We need something on the bumper of a round floor robot that touches furniture first and leaves no marks. Datum is the axis of the bumper's wall, at floor level.

The bumper is a smooth ABS wall round the front half. It leans inward by 2.8° and has a radius of 173.4 mm at 26.5 mm height. Its lower edge is at 25.6 mm, a sensor window begins at 44 mm, and its ends lie 5 mm behind the cross diameter. Stay between those heights and stand out by 3 mm at most. Just below the bumper a skirt reaches the same radius as the wall, and it must not touch first.

The robot weighs 3.6 kg with dust and drives at 0.3 m/s; the bumper itself yields by 4 mm. Expect many knocks a day, floor cleaner and sunlight. 100,000 a year.

A knock carries ½ × 3.6 × 0.3² = 0.16 J, little enough that a soft contact leaves no mark. The strip therefore has to be soft and first in line. I make it 9 mm high and 1.6 mm thick, from 26.5 to 35.5 mm, so its lower edge stands at radius 175.0, clear of wall and skirt.

EPDM stands sunlight and cleaner. The common black grades are filled with carbon black, which can streak pale furniture when the bumper slides along it, so this has to be a non-marking grade, filled with silica and coloured by pigment. An extruded strip would be straight, and would have to be bent 180° round a cone and then trimmed at its ends. I mould it in its final curve, with an inner face that leans with the wall, so it lies on the glue without pulling.

The ends are where a strip starts to peel. Over the last 7 mm the outside runs down to half the thickness, so little stands up to catch. The upper outer edge has a 0.6 mm chamfer.

CAD program (build123d, mm):

```python
"""Rub strip."""

from functools import cache
from math import asin, degrees, radians, tan
from build123d import *

DRAFT = 1.0
SIDES = (1, -1)  # left, right
BODY_R = 173.5
WALL_Z = 24.0
WALL_LEAN = 2.8
STRIP_Z, STRIP_H, STRIP_T, STRIP_END, STRIP_RUN_OUT = 26.5, 9.0, 1.6, 0.0, 8.0


def rise(angle):
    return tan(radians(angle))


def upward(face):
    return face if face.normal_at().Z > 0 else Face(Wire([edge.reversed() for edge in face.outer_wire().order_edges()][::-1]))


def polygon(points, r=0.0):
    with BuildSketch() as sketch:
        turn = sum(a[0] * b[1] - a[1] * b[0] for a, b in zip(points, [*points[1:], points[0]]))
        Polygon(*(points if turn > 0 else points[::-1]), align=None)
        if r:
            fillet(sketch.vertices(), r)
    return sketch.face()


def prism(face, z0, z1, draft=DRAFT):
    """The outline at z0, drawn to z1 and narrowing by the draft."""
    way = Vector(0, 0, abs(z1 - z0))
    solid = Solid.extrude_taper(upward(face), way, draft) if draft else Solid.extrude(face, way)
    return Pos(0, 0, z0) * (solid if z1 > z0 else solid.mirror(Plane.XY))


def spun(section, start=0.0, sweep=360.0):
    """A section of (r, z), turned about z."""
    face = section if isinstance(section, Face) else polygon(section)
    return Rot(0, 0, start) * Solid.revolve(Plane.XZ * face, sweep, Axis.Z)


def cut(*tools):
    add(list(tools), mode=Mode.SUBTRACT)


def wall_r(z):
    return BODY_R - (z - WALL_Z) * rise(WALL_LEAN)


@cache
def make_rub_strip():
    low, high, reach = STRIP_Z, STRIP_Z + STRIP_H, 90 - degrees(asin(STRIP_END / BODY_R))
    with BuildPart() as part:
        add(spun([(wall_r(low), low), (wall_r(low) + STRIP_T, low), (wall_r(high) + STRIP_T, high - 0.6), (wall_r(high) + STRIP_T - 0.6, high), (wall_r(high), high)], -reach, 2 * reach))
        tip = wall_r(STRIP_Z + STRIP_H / 2) + STRIP_T / 2
        cut(*(Pos(STRIP_END, s * tip, STRIP_Z + STRIP_H / 2) * Rot(s * WALL_LEAN, 0, 0) * prism(polygon([(-1, 0), (0, 0), (STRIP_RUN_OUT, s * STRIP_T / 2), (-1, s * 2)]), -6, 6, 0) for s in SIDES))
    return part.part


result = make_rub_strip()
```
